In a ratchet dispenser, a sliding mask covers some teeth of a rack, so that the pawl catches later and the dose is smaller. Datum: dial axis and the frame's front plane.
- Drive: a 2 mm follower pin with a 1.4 mm rivet tail, 7.5 mm from the axis at the middle setting; moves 2 mm each way.
- Frame: channel 7.3 mm wide and 0.5 mm deep, ending at 46 mm, with a pocket 2.8 mm wide and 1.3 mm deep for the rivet's head, from 4 to 11 mm; a rib holds the mask down at 30 mm.
- Mask's edge: 65.2 mm from the axis at the middle setting.
- Rack: 7 mm wide, its smooth ledges 3.9 mm behind the front plane. The pawl slides over the mask on them; in a tooth, it holds the mask's edge down, with 0.1 mm of play.
- Lockout: as the last whole dose begins, a lug 1 mm high stands 13.3 mm behind the edge, moving toward it. It must lift the mask within that dose, which may be only 1 mm long, and not before.
- 20,000 a year.

The mask has to be thin where the pawl drops off it, slide freely and spring up at the end of a filling. I make it from 301 spring strip, 0.3 × 7 mm, pierced, sheared and bent. The coil's rounded edges run in the channel.

It lies flat in the frame, then steps 3.45 mm back to the rack and ends in a 12.5 mm flat. The step doubles as the lockout's ramp. At 55° the lift begins just after the last dose does. It reaches nearly 0.9 mm when a 1 mm dose ends, and 0.95 mm once the lug is past the rounded bend. At 45° it would begin too early.

The strip bends over at least 20 mm from the rib. With its edge free, its stress there is about 1.5 × 190,000 × 0.3 × 0.95/20² = 200 MPa. Until the dose ends, though, the pawl holds the edge down, and the strip bends over the lug. This is worst at the end of a 5 mm dose, with the lug 24.9 mm from the rib and 8.3 mm from the edge. As a beam built in at the rib and propped at the edge, the strip then bears about 3 × 190,000 × 0.3 × 0.95 × 74.7/(24.9 × 8.3 × 107.9) = 540 MPa, still less than half the tensile strength of full-hard strip, about 1,300 MPa. A 1.4 mm hole takes the follower's rivet, 2.2 mm from the end.

The part in build123d (millimetres):

```python
"""Tongue."""

from math import hypot, radians, sqrt, tan
from build123d import *

PITCH = 1
TOOTH = 0.5
CREST = 4
RACK_FACE = CREST - 0.1
SETTING = 3
LEAD = 0.85
TONGUE_T, TONGUE_W, TONGUE_X, TONGUE_FLAT, TONGUE_R, TONGUE_TAIL, RAMP = 0.3, 7, 0.1, 12.5, 1.2, 2.2, 55
TONGUE_TOP = RACK_FACE - 0.05 - TONGUE_T
RIVET_D = 1.4
PIVOT, REST, SWING = (26, 53.5), 8, 14
SPRING_PIN_R, PAWL_R = 13, 29.5
PAWL_TIP = (7.8, 12.5)
CAM_R = 7.5


def turned(x, y, angle):
    return Vector(x, y).rotate(Axis.Z, angle)


SPRING_PIN, PAWL_PIN, PAWL_PIN_END = (Vector(PIVOT) + turned(-r, 0, a) for r, a in ((SPRING_PIN_R, REST), (PAWL_R, REST), (PAWL_R, REST - SWING)))
PAWL_L = hypot(*PAWL_TIP)
PAWL_END = PAWL_PIN_END.Y + sqrt(PAWL_L**2 - (CREST + TOOTH - PAWL_PIN_END.X) ** 2)  # every dose ends here
TONGUE_L = PAWL_END - SETTING * PITCH - LEAD - CAM_R


def strip(line, thickness, radius, width):
    """Sheet bent along a centre line in (x, y)."""
    with BuildPart() as part:
        with BuildSketch():
            with BuildLine():
                FilletPolyline(*line, radius=radius + thickness / 2)
            trace(line_width=thickness)
        extrude(amount=width / 2, both=True)
    return part.part


TONGUE_LINE = [(TONGUE_X + TONGUE_T / 2, -TONGUE_TAIL), (TONGUE_X + TONGUE_T / 2, TONGUE_L - TONGUE_FLAT - (TONGUE_TOP - TONGUE_X) / tan(radians(RAMP))),
               (TONGUE_TOP + TONGUE_T / 2, TONGUE_L - TONGUE_FLAT), (TONGUE_TOP + TONGUE_T / 2, TONGUE_L)]

# Masks the teeth; the rack's lug lifts it by its ramp during the last whole dose. From its rivet hole
with BuildPart() as tongue:
    add(strip(TONGUE_LINE, TONGUE_T, TONGUE_R, TONGUE_W))
    with Locations(Plane.YZ):
        Hole(RIVET_D / 2)

result = tongue.part
```
